- Job: gives the protective earth wire of a machine's steel stand a permanent connection point.
- Stand: it hangs from the flat underside of a horizontal steel tube, 25.4 mm square with 2 mm walls. The stand is welded and then painted.
- Wire: 2.5 mm² with a ring lug for M4. The lug's ring is 8 mm wide, and its barrel ends 16 mm from the screw's centre, pointing away from the tube.
- An M4 x 10 button-head screw, put through the tab from behind, holds the lug with a lock washer and an M4 nut, 7 mm across flats. A socket has to reach the nut.
- Load: only the pull of the wire. Indoors, with dust and some vibration.
- 50 a year.

The connection must conduct for years and survive a tug on the wire, so the tab is the same weldable steel as the stand: S235, laser-cut from 3 mm sheet. It needs no bend, because its square end stands on the tube's underside and is welded there.

The 4.5 mm hole is 25 mm below that end, which keeps the nut and its socket away from the weld. Below the hole the tab runs on for 20 mm, so the lug's barrel, which ends at 16, lies over metal. A width of 24 mm leaves 9.7 mm beside the hole. The two free corners are rounded to 5 mm, as hands pass here.

The contact face is masked before painting, since paint would insulate the lug.

The part in FreeCAD (millimetres):

```python
"""Earth tab. The origin is the hole's centre, on the back face; x points down, away from the tube, whose underside is at x = -25."""

import FreeCAD as App
import Part
from FreeCAD import Vector

CLEAR = {3: 3.4, 4: 4.5, 5: 5.5, 6: 6.6, 8: 9, 12: 12.5}
TAB_DROP = 25
TAB_T = 3

tab = Part.makeBox(TAB_DROP + 20, 24, TAB_T, Vector(-TAB_DROP, -12, 0))
corners = [e for e in tab.Edges
           if e.BoundBox.ZLength > TAB_T / 2 and abs(e.CenterOfMass.x - 20) < 0.01]
tab = tab.makeFillet(5, corners)
tab = tab.cut(Part.makeCylinder(CLEAR[4] / 2, TAB_T + 2, Vector(0, 0, -1)))

result = tab
Part.show(result)
```
